Eight of these clamp the heating parts to the outside of an oven's square chamber, two on each wall; that makes 4,800 a year. Good contact matters, because a heater that lifts off the wall overheats.

On the side walls the part presses on a flat heater plate, 90 mm wide, with 8 mm holes for the studs. On roof and floor it presses on an aluminium plate with 8 mm slots. Everywhere two M6 studs stand 56 mm apart, centred on the heater's width. On each stud a disc spring, 12.5 mm in diameter, pushes on the part with 600 N. Its nut, 10 mm across flats, is tightened from outside with a socket.

Ribs leave 120 mm of room in the direction of the stud pair. Across it, the heater's terminal block begins 34 mm from the studs' line.

The heaters may reach about 400 °C after a fault. Glass wool is packed over everything, and the part stays in place for the oven's life.

Two springs push at two points, but the heater wants pressure along its whole 90 mm width. The brace is a channel of that length, with its flat web on the heater.

Spread evenly, the 1,200 N bends the brace most in the middle, by 600 x 28 - 600 x 22.5 = 3,300 N mm. A flat strip, 26 x 1.5 mm, would see 3,300/9.75 = 338 MPa and yield. With both edges folded up to 11 mm the section modulus is about 90 mm³ and the stress 37 MPa. The channel is also about a hundred times stiffer, so the pressure between the studs holds up.

At 26 mm wide, the web has 20 mm of flat between its bends. That seats the 12.5 mm springs and leaves room for a socket on the nuts. The holes are 6.6 mm, for clearance on the M6 studs.

I chose 304 stainless because it doesn't scale at 400 °C, where zinc or paint would fail. Its yield strength falls by about half there, to some 100 MPa, which is still well above the 37 MPa. It is laser cut and folded from 1.5 mm sheet.

The part in CadQuery (millimetres):

```python
"""Heater brace."""

import cadquery as cq

CLEAR = {3: 3.4, 4: 4.5, 4.2: 4.8, 5: 5.5, 6: 6.6, 6.35: 7, 8: 9}
HEATER_W = 90
BRACE_L = HEATER_W
BRACE_W = 26
BRACE_H = 11
BRACE_T = 1.5
BRACE_PITCH = 56

channel = (
    cq.Workplane("XY", origin=(0, 0, BRACE_T))
    .box(BRACE_L, BRACE_W - 2 * BRACE_T, BRACE_H - BRACE_T, centered=(True, True, False))
    .edges("|X and <Z")
    .fillet(BRACE_T)
)

brace = (
    cq.Workplane("XY")
    .box(BRACE_L, BRACE_W, BRACE_H, centered=(True, True, False))
    .edges("|X and <Z")
    .fillet(2 * BRACE_T)
    .cut(channel)
    .faces("<Z")
    .workplane(origin=(0, 0, 0))
    .rarray(BRACE_PITCH, 1, 2, 1)
    .hole(CLEAR[6])
)

result = brace
```
